The lift of a benchtop evaporator runs inside an 80 mm square column. We need its front, which closes the drive off from fingers and glassware; 1,500 a year.

Datum: the column's axis, on top of the foot's base; y to the rear, z up, in mm. The cap's underside is at z 299. Foot and cap each have a block 76.8 square that enters the column. The foot's has M3 threads in its left and right sides at y −31, z 5. The cap's has them in its front at x ±33, z 292.

The rear of the column is a separate channel. Its left side begins at y −25.7, its right side at y −18. Between the front and that right side, a carriage arm 6 thick travels up and down, from y −25 to −19. It must not rub, and the gap may be 8 at most.

The column also steadies the cap while the head hangs in front: 100 N × 150 mm = 15 N m.

A shallow channel closes the front and meets both sets of screws. It is laser-cut from 1.5 mm steel DC01, folded and powder coated. It is 80 mm wide and 299 mm high, and fits between foot and cap.

The sides turn back 14 mm. They stiffen the long face and give the foot's side screws something to hold. On the right the side ends at y −26, which leaves 1 mm to the arm and makes an 8 mm slot with the rear channel, too narrow for a finger. On the left the same length leaves a seam of only 0.3 mm.

Inside, the channel is 80 − 3 = 77 mm wide, so it slips over the 76.8 mm blocks with 0.1 mm a side and is held square by them. Powder lies 0.06 to 0.1 mm thick on each face and would fill that play, so the inside is masked where the blocks enter: the lowest 10 mm and the top 12 mm.

The four 3.4 mm holes are drilled after folding. The upper ones end 1.8 mm from the start of the bend, and holes cut there beforehand would be pulled out of round.

The model, in build123d:

```python
"""Column front. Here z counts from the bench: the brief's z 0, the top of the foot's base, is at 171."""

from itertools import pairwise
from math import acos, copysign, hypot, sin, tan
from build123d import *

CLEAR = {2: 2.4, 3: 3.4, 4: 4.5, 5: 5.5, 8: 9}
SHEET = 1.5
BEND_R = 2
OUT_R = BEND_R + SHEET
TOP = 166
COLUMN = 80
COLUMN_TOP = 470
BASE_T = 5
COVER_FLANGE = 14
LOW_SCREW_Z, HIGH_SCREW_Z, COLUMN_SCREW_X = TOP + BASE_T + 5, COLUMN_TOP - 7, 33
HIGH = (Align.CENTER, Align.CENTER, Align.MAX)
CUT = Mode.SUBTRACT


def rounded(points):
    """Corners (x, y, radius) become arcs (x, y, mid x, mid y)."""
    out = []
    for k, point in enumerate(points):
        if len(point) != 3:
            out.append(tuple(point))
            continue
        p, r = Vector(*point[:2]), point[2]
        u, v = ((Vector(*points[j % len(points)][:2]) - p).normalized() for j in (k - 1, k + 1))
        half = acos(u.dot(v)) / 2
        a, m, b = p + u * (r / tan(half)), p + (u + v).normalized() * (r / sin(half) - r), p + v * (r / tan(half))
        if not out or hypot(a.X - out[-1][0], a.Y - out[-1][1]) > 1e-6:
            out.append((a.X, a.Y))
        out.append((b.X, b.Y, m.X, m.Y))
    return out


def outline(points):
    points = rounded(points)
    return Face(Wire([Edge.make_three_point_arc(a[:2], b[2:], b[:2]) if len(b) == 4 else Edge.make_line(a[:2], b[:2])
                      for a, b in pairwise(points + [points[0][:2]]) if hypot(a[0] - b[0], a[1] - b[1]) > 1e-6]))


def shifted(points, by):
    """The parallel line on the left."""
    ways = [(Vector(*b[:2]) - Vector(*a[:2])).normalized() for a, b in pairwise(points)]
    out = []
    for p, u, v in zip(points, ways[:1] + ways, ways + ways[-1:]):
        q = Vector(*p[:2]) + Vector(-(u + v).Y, (u + v).X) * (by / (1 + u.dot(v)))
        out.append((q.X, q.Y, *(r - by * copysign(1, u.cross(v).Z) for r in p[2:])))
    return out


def strip(points, t):
    return outline(points + shifted(points, t)[::-1])


def prism(face, plane, length, taper=0):
    with BuildPart() as body:
        with BuildSketch(plane):
            add(face)
        extrude(amount=length, dir=plane.z_dir, taper=taper)
    return body.part


def holes(plane, spots, d, depth):
    with Locations(plane), Locations(*spots):
        Cylinder(d / 2, depth, align=HIGH, mode=CUT)


def facing(at, normal):
    return Plane(origin=at, z_dir=normal)


HALF = COLUMN / 2
FRONT_SCREWS = [((x, -HALF, HIGH_SCREW_Z), (0, -1, 0)) for x in (-COLUMN_SCREW_X, COLUMN_SCREW_X)] + \
               [((s * HALF, COVER_FLANGE - HALF - 5, LOW_SCREW_Z), (s, 0, 0)) for s in (-1, 1)]
section = [(-HALF, COVER_FLANGE - HALF), (-HALF, -HALF, OUT_R), (HALF, -HALF, OUT_R), (HALF, COVER_FLANGE - HALF)]
screws = FRONT_SCREWS

with BuildPart() as body:
    add(prism(strip(section, SHEET), Plane.XY.offset(TOP + BASE_T), COLUMN_TOP - TOP - BASE_T))
    for at, way in screws:
        holes(facing(at, way), [(0, 0)], CLEAR[3], SHEET)

result = body.part
```
